Swinging blade for a brush mower, 800 a year plus spares.

Two of these hang under a bar that turns at 3,000 rpm. Each pivots on a steel bush, 17.75 mm in diameter and 4.5 mm long between its faces, 160 mm from the cutter's axis. The cut must be 550 mm wide.

When it meets a stone, the blade has to fold back, right round if need be. Screw heads under the bar reach 36 mm from the cutter's axis at the blade's level.

It cuts grass, bramble and thin wood. A blade that snaps is a danger to people, so it may bend or chip, but not shatter. Hire depots change blades, and would like to get two lives from each.

Reach comes first. With its corners on a 275 mm radius, the blade extends 114 mm from the pivot. Folded inward, the corners of its tip pass about 44 mm from the cutter's axis, 8 mm clear of the screw heads.

It is flat 42CrMo4, 4 mm thick, laser cut. Hardened and tempered to about 44 HRC it holds an edge yet stays tough, which matters more here than the last bit of sharpness.

Both long sides are ground at 25 degrees over the outer 79 mm, so a worn blade can be used the other way round. A 0.3 mm land keeps the edge from chipping. The blade narrows from 50 to 36 mm toward the tip, which takes weight from where it pulls hardest.

At about 0.152 kg, with its centre of mass 206 mm from the axis, it pulls 3.1 kN. Beside the 18 mm hole 26 × 4 mm of steel remains: 30 MPa. The hole leaves 0.25 mm on the bush, and the bush is 0.5 mm longer than the blade is thick, so it swings freely.

The model, in build123d:

```python
"""Blade. The origin is its pivot, 160 from the cutter's axis; x points to the tip, and z up to the bar from the blade's underside."""

import math
from build123d import *

CUT_D, BLADE_PIVOT, BLADE_W, BLADE_TIP_W, BLADE_T, BLADE_BEVEL = 550, 160, 50, 36, 4, 25
BLADE_HOLE = 18
BLADE_L = math.sqrt((CUT_D / 2) ** 2 - (BLADE_TIP_W / 2) ** 2) - BLADE_PIVOT


def sin(degrees):
    return math.sin(math.radians(degrees))


def cos(degrees):
    return math.cos(math.radians(degrees))


def headings(circles):
    """The direction of each straight of a band that runs anticlockwise round circles (x, y, r); r < 0 is a hollow."""
    pairs = zip(circles, [*circles[1:], circles[0]])
    return [math.degrees(math.atan2(b[1] - a[1], b[0] - a[0]) + math.asin((a[2] - b[2]) / math.dist(a[:2], b[:2]))) for a, b in pairs]


def band(*circles):
    """The face inside that band."""
    ways = headings(circles)
    touch = lambda c, way: (c[0] + c[2] * sin(way), c[1] - c[2] * cos(way))
    with BuildSketch() as sketch:
        with BuildLine():
            for k, circle in enumerate(circles):
                came, goes = ways[k - 1], ways[k]
                turn = (goes - came) % 360 if circle[2] > 0 else -((came - goes) % 360)
                if circle[2]:
                    ThreePointArc(touch(circle, came), touch(circle, came + turn / 2), touch(circle, goes))
                Line(touch(circle, goes), touch(circles[(k + 1) % len(circles)], goes))
        make_face()
    return sketch.sketch


BLADE_NECK, BLADE_LAND = 35, 0.3
BLADE_EDGES = [((BLADE_NECK, -BLADE_W / 2), (BLADE_L, -BLADE_TIP_W / 2)), ((BLADE_L, BLADE_TIP_W / 2), (BLADE_NECK, BLADE_W / 2))]
ground = True

with BuildPart() as blade:
    with BuildSketch():
        add(band((0, 0, BLADE_W / 2 - 3), (20, -BLADE_W / 2 + 3, 0), *[(x, y, 0) for edge in BLADE_EDGES for x, y in edge], (20, BLADE_W / 2 - 3, 0)))
        Circle(BLADE_HOLE / 2, mode=Mode.SUBTRACT)
    extrude(amount=BLADE_T)
    for a, b in BLADE_EDGES if ground else ():
        way = (Vector(b) - Vector(a)).normalized()
        split(bisect_by=Plane((*a, BLADE_LAND), z_dir=(way.Y * sin(BLADE_BEVEL), -way.X * sin(BLADE_BEVEL), cos(BLADE_BEVEL))), keep=Keep.BOTTOM)

result = blade.part
```
